Each long-stroke belt turns round an idler at the front of the frame, and its tension is set there. Design the cheek that stands on each side of the idler and guides the axle. The datum is the axle's middle position. The axle is 15 mm thick, has a cross thread M6 in each end, and must move 5 mm either way along the belt. The front beam's inner face lies 66 mm behind it; the beam is 4 mm thick and can be reached from outside once the front fascia, held by four screws, is off.

The belt pulls the axle away from the beam with up to 2.1 kN, half of it at each cheek. Toward the bridge there are 38 mm free, and above the axle 60 mm. That makes 120 cheeks a year.

The pull should go straight into the beam, with the cheek only guiding. A slot 15.2 mm wide lets the axle slide 10 mm. A 6.6 mm hole runs from the cheek's foot into that slot, on its centre line. A long M6 screw passes beam and hole, and draws the axle back by its cross thread. Its head bears on the beam, so 1.05 kN of belt pull stays in the screw.

The cheek is milled from 6061 flat bar, 20 mm thick, 60 mm tall and 90 mm long, then anodised. It ends 24 mm past the axle's middle, which leaves 11 mm of metal beyond the slot. Two M8 threads in the foot, 18 mm above and below the draw screw, hold it to the beam from the same side. All fixing and setting is therefore done from outside, with the front fascia off.

The model, in FreeCAD:

```python
"""Tension cheek. The idler's axle slides in the slot, drawn back by a screw through the beam.
Drawn lying on its side: x runs from the beam toward the bridge, y along its height, z through its thickness from the idler's side"""

import FreeCAD as App
import Part
from FreeCAD import Vector

CLEAR = {3: 3.4, 4: 4.5, 5: 5.5, 6: 6.6, 8: 9, 10: 11, 22: 22.5}
BEAM_T = 4
END_BEAM_Y = 72
PLATE = 15  # milled aluminium plates
AXLE_D = 15
GEARBOX = 90
GEARBOX_OUT = GEARBOX / 2 + PLATE
CARRIER_T = 6
X_SHAFT_IN = END_BEAM_Y + CARRIER_T + GEARBOX_OUT  # from the outside of the end wall
CHEEK_T, CHEEK_H, TENSION_TRAVEL, TENSION_NOSE = 20, 64, 10, 24
NX = Vector(-1, 0, 0)


def both(size):
    return (-size, size)


BEARING_BLOCK_SEATS = [Vector(-GEARBOX_OUT - CARRIER_T - BEAM_T, y, CHEEK_T / 2) for y in both(18)]
TENSION_SEAT = Vector(END_BEAM_Y - BEAM_T - X_SHAFT_IN, 0, CHEEK_T / 2)


def slab(xs, ys, zs, r):
    """A rectangle with round corners, extruded from zs[0] to zs[1]."""
    box = Part.makeBox(xs[1] - xs[0], ys[1] - ys[0], zs[1] - zs[0], Vector(xs[0], ys[0], zs[0]))
    upright = [e for e in box.Edges if e.BoundBox.ZLength > (zs[1] - zs[0]) / 2]
    return box.makeFillet(r, upright)


def slot(travel, d, height):
    """A slot along x, centred on the origin, with travel between the centres of its ends."""
    x, r = travel / 2, d / 2
    outline = Part.Wire([
        Part.LineSegment(Vector(-x, -r, 0), Vector(x, -r, 0)).toShape(),
        Part.Arc(Vector(x, -r, 0), Vector(x + r, 0, 0), Vector(x, r, 0)).toShape(),
        Part.LineSegment(Vector(x, r, 0), Vector(-x, r, 0)).toShape(),
        Part.Arc(Vector(-x, r, 0), Vector(-x - r, 0, 0), Vector(-x, -r, 0)).toShape(),
    ])
    return Part.Face(outline).extrude(Vector(0, 0, height))


def holes(spots, d, depth):
    """Holes that run to depth below each seat. Threads are drawn at their major diameter."""
    return [Part.makeCylinder(d / 2, depth, spot, NX * -1) for spot in spots]


cheek = slab((END_BEAM_Y - X_SHAFT_IN, TENSION_NOSE), both(CHEEK_H / 2 - 2), (0, CHEEK_T), 3)
cheek = cheek.cut(slot(TENSION_TRAVEL, AXLE_D + 0.2, CHEEK_T))
cheek = cheek.cut(holes(BEARING_BLOCK_SEATS, 8, 25))
cheek = cheek.cut(holes([TENSION_SEAT], CLEAR[6], 70))

result = cheek.removeSplitter()
Part.show(result)
```
